The moving plate of a book press presses A4 work (297 × 210 mm) flat against a bed. Datum: the centre of its pressing face, z upwards.

A screw pushes down in the middle, 17 kN at worst, through a hardened washer of 20 × 35 × 2.75 mm that must lie captive in the plate. A collar, 78 mm across and 16 mm tall, closes over it and lifts the plate. Three M6 × 20 screws hold it, on a 29.5 mm radius at 30°, 150° and 270°, through 10 mm of metal.

Friction tries to turn the plate with 24 N·m. The frame's legs have flat faces at x = ±150 mm, each with an upright groove 12 mm wide, bottom at ±157 mm, straight to 88 mm above the bed. The collar's top stops 104 mm above the bed, and the opening must be at least 60 mm. Allow 0.3 to 1 mm of play. Damp paste is about. Yearly number: 1,000.

The load enters in the middle and spreads outwards, so thickness belongs in the middle. The plate is 298 × 244 mm and swells from 8 mm at the edge to a boss 21 mm high and 88 mm across. Flat at 8 mm it would reach about 243 MPa, near the strength of grey iron.

It is sand cast face down in that iron, with draft on its edges and boss, then milled and painted. With the 16 mm collar the boss leaves 104 − 37 = 67 mm of opening.

The washer's pocket is 3 mm deep, so the washer lies 0.25 mm below the boss and the collar shuts it in. The M6 holes are drilled 15 mm deep and stop 6 mm short of the pressing face.

Raised lugs at the ends carry tongues 11.3 mm wide, 0.7 mm less than the grooves, reaching to x = ±156.6 mm. Beside them the plate is cut back to ±147.5 mm to clear the legs. This leaves 1 mm of an A4 sheet unpressed there.

The part in FreeCAD (millimetres):

```python
"""Platen."""

import math
import FreeCAD as App
import Part
from FreeCAD import Vector

DRAFT = 2  # of the sand casting, in grey iron EN-GJL-250
BED_L = 298
BED_W = 244
BED_CORNER = 2.5
LEG_X = 171
PLATEN_EDGE, PLATEN_CROWN, PLATEN_ROUND = 8, 9, 1.5
BOSS_D, BOSS_H, BOSS_DRAFT, BOSS_ROUND = 88, 21, 10, 2.5
LEAF = [(111, 0), (116, 10), (123, 16), (127, 23)]  # outline of the pad under each lug
PAD_H, PAD_SLOPE, PAD_ROUND = 13.7, 6, 1.2
RIDGE_X, RIDGE, RIDGE_ROUND = 141, [(21, 8), (12, 12), (7.5, 18)], 5  # half width and height of the lug
LUG_X, LUG_W = 147.5, 54  # each end is milled back where it passes its leg
TONGUE_X, TONGUE_W, TONGUE_ROOT = 156.6, 11.3, 3
POCKET_D, POCKET_DEPTH = 35.5, 3
FIX_R = 29.5
FIX_ANGLES = (30, 150, 270)
FIX_D = 6
FIX_PITCH = 1
FIX_TAP, FIX_DRILL = 13, 15  # depths

ORIGIN = Vector(0, 0, 0)
X, Y, Z = Vector(1, 0, 0), Vector(0, 1, 0), Vector(0, 0, 1)


def rounded_wire(corners):
    """A closed wire of straight lines, from pairs of a corner and its radius (0 if sharp)."""
    bends = []
    for i, (corner, radius) in enumerate(corners):
        back = (corners[i - 1][0] - corner).normalize()
        ahead = (corners[(i + 1) % len(corners)][0] - corner).normalize()
        half = back.getAngle(ahead) / 2
        reach = radius / math.tan(half)
        middle = corner + (back + ahead).normalize() * (radius / math.sin(half) - radius)
        bends.append((corner + back * reach, middle, corner + ahead * reach, radius))
    edges = []
    for i, (start, middle, end, radius) in enumerate(bends):
        edges.append(Part.LineSegment(bends[i - 1][2], start).toShape())
        if radius:
            edges.append(Part.Arc(start, middle, end).toShape())
    return Part.Wire(edges)


def beyond(origin, angle):
    """A block on the far side of a plane whose normal leans from +z towards +x by that angle."""
    block = Part.makeBox(BED_L, BED_L, BED_L, Vector(-BED_L / 2, -BED_L / 2, 0))
    return block.rotated(ORIGIN, Y, angle).translated(Vector(*origin))


def bed_outline(z):
    """The drafted outline of the bed at that height."""
    inset = z * math.tan(math.radians(DRAFT))
    x, y = BED_L / 2 - inset, BED_W / 2 - inset
    return rounded_wire(
        [(Vector(i * x, j * y, z), BED_CORNER - inset) for i, j in ((-1, -1), (1, -1), (1, 1), (-1, 1))]
    )


def platen_casting(stock=3):
    """The platen above its face as it is moulded, with stock on the ends of its lugs."""
    # The crown is a parabola both ways; its middle pole stands four times as high as its top
    poles = [
        [
            Vector(u * BED_L / 2, v * BED_W / 2, PLATEN_EDGE + 4 * PLATEN_CROWN * (1 - abs(u)) * (1 - abs(v)))
            for v in (-1, 0, 1)
        ]
        for u in (-1, 0, 1)
    ]
    crown = Part.BSplineSurface()
    crown.buildFromPolesMultsKnots(poles, [3, 3], [3, 3], [0.0, 1.0], [0.0, 1.0], False, False, 2, 2)

    # Leaf-shaped pad
    curve = Part.BSplineCurve()
    curve.interpolate(
        Points=[Vector(x, y, 0) for x, y in LEAF],
        InitialTangent=Vector(0.2, 1, 0),
        FinalTangent=Vector(0.4, 1, 0),
    )
    leaf = curve.toShape()
    tip_x, tip_y = LEAF[-1]
    end = Part.makePolygon(
        [Vector(tip_x, tip_y, 0), Vector(LEG_X, tip_y, 0), Vector(LEG_X, -tip_y, 0), Vector(tip_x, -tip_y, 0)]
    )
    outline = Part.Wire([leaf, *end.Edges, leaf.mirror(ORIGIN, Y)])
    pad = Part.Face(outline).extrude(Vector(0, 0, BOSS_H)).cut(beyond((*LEAF[0], PAD_H), PAD_SLOPE))
    top = max(pad.Faces, key=lambda f: f.CenterOfMass.z)
    pad = pad.makeFillet(PAD_ROUND, [e for e in top.Edges if e.BoundBox.XMin < LEG_X - 1])

    # Ridge that carries the tongue
    ridge = Part.Face(
        rounded_wire(
            [
                (Vector(RIDGE_X, 0, PLATEN_EDGE), 0),
                (Vector(RIDGE_X, *RIDGE[0]), 0),
                (Vector(RIDGE_X, *RIDGE[1]), RIDGE_ROUND),
                (Vector(RIDGE_X, *RIDGE[2]), RIDGE_ROUND),
                (Vector(RIDGE_X, 0, RIDGE[-1][1]), 0),
            ]
        )
    )
    nose = ridge.revolve(Vector(RIDGE_X, 0, 0), Z, 180)
    side = ridge.extrude(Vector(LEG_X - RIDGE_X, 0, 0))
    lug = (
        pad.fuse(nose)
        .fuse(side)
        .fuse(side.mirror(ORIGIN, Y))
        .cut(beyond((TONGUE_X + stock, 0, 0), 90 - DRAFT))
        .removeSplitter()
    )

    bed = Part.makeLoft([bed_outline(0), bed_outline(BOSS_H)], True, True)
    platen = bed.cut(crown.toShape().extrude(Vector(0, 0, BOSS_H)))
    top = max(platen.Faces, key=lambda f: f.CenterOfMass.z)
    platen = platen.makeFillet(PLATEN_ROUND, top.Edges)

    # Boss
    height = BOSS_H - PLATEN_EDGE
    boss = Part.makeCone(
        BOSS_D / 2 + height * math.tan(math.radians(BOSS_DRAFT)),
        BOSS_D / 2,
        height,
        Vector(0, 0, PLATEN_EDGE),
    )
    platen = platen.fuse(boss)
    around_boss = [
        e
        for e in platen.Edges
        if e.BoundBox.XMin > -BOSS_D and e.BoundBox.XMax < BOSS_D and not isinstance(e.Curve, Part.Line)
    ]
    platen = platen.makeFillet(BOSS_ROUND, around_boss)
    return platen.fuse(lug).fuse(lug.mirror(ORIGIN, X))


# Tongues
waste = Part.Face(
    rounded_wire(
        [
            (Vector(LUG_X, LUG_W / 2, 0), TONGUE_ROOT),
            (Vector(LUG_X, TONGUE_W / 2, 0), TONGUE_ROOT),
            (Vector(TONGUE_X, TONGUE_W / 2, 0), 0),
            (Vector(TONGUE_X, -TONGUE_W / 2, 0), 0),
            (Vector(LUG_X, -TONGUE_W / 2, 0), TONGUE_ROOT),
            (Vector(LUG_X, -LUG_W / 2, 0), TONGUE_ROOT),
            (Vector(LEG_X, -LUG_W / 2, 0), 0),
            (Vector(LEG_X, LUG_W / 2, 0), 0),
        ]
    )
).extrude(Vector(0, 0, BOSS_H))
platen = platen_casting().cut(waste).cut(waste.mirror(ORIGIN, X))

# Pocket for the washer, and threads for the collar's screws
platen = platen.cut(Part.makeCylinder(POCKET_D / 2, POCKET_DEPTH, Vector(0, 0, BOSS_H - POCKET_DEPTH)))
for angle in FIX_ANGLES:
    a = math.radians(angle)
    x, y = FIX_R * math.cos(a), FIX_R * math.sin(a)
    for diameter, depth in ((FIX_D, FIX_TAP), (FIX_D - FIX_PITCH, FIX_DRILL)):
        platen = platen.cut(Part.makeCylinder(diameter / 2, depth, Vector(x, y, BOSS_H - depth)))

result = platen.removeSplitter()
Part.show(result)
```
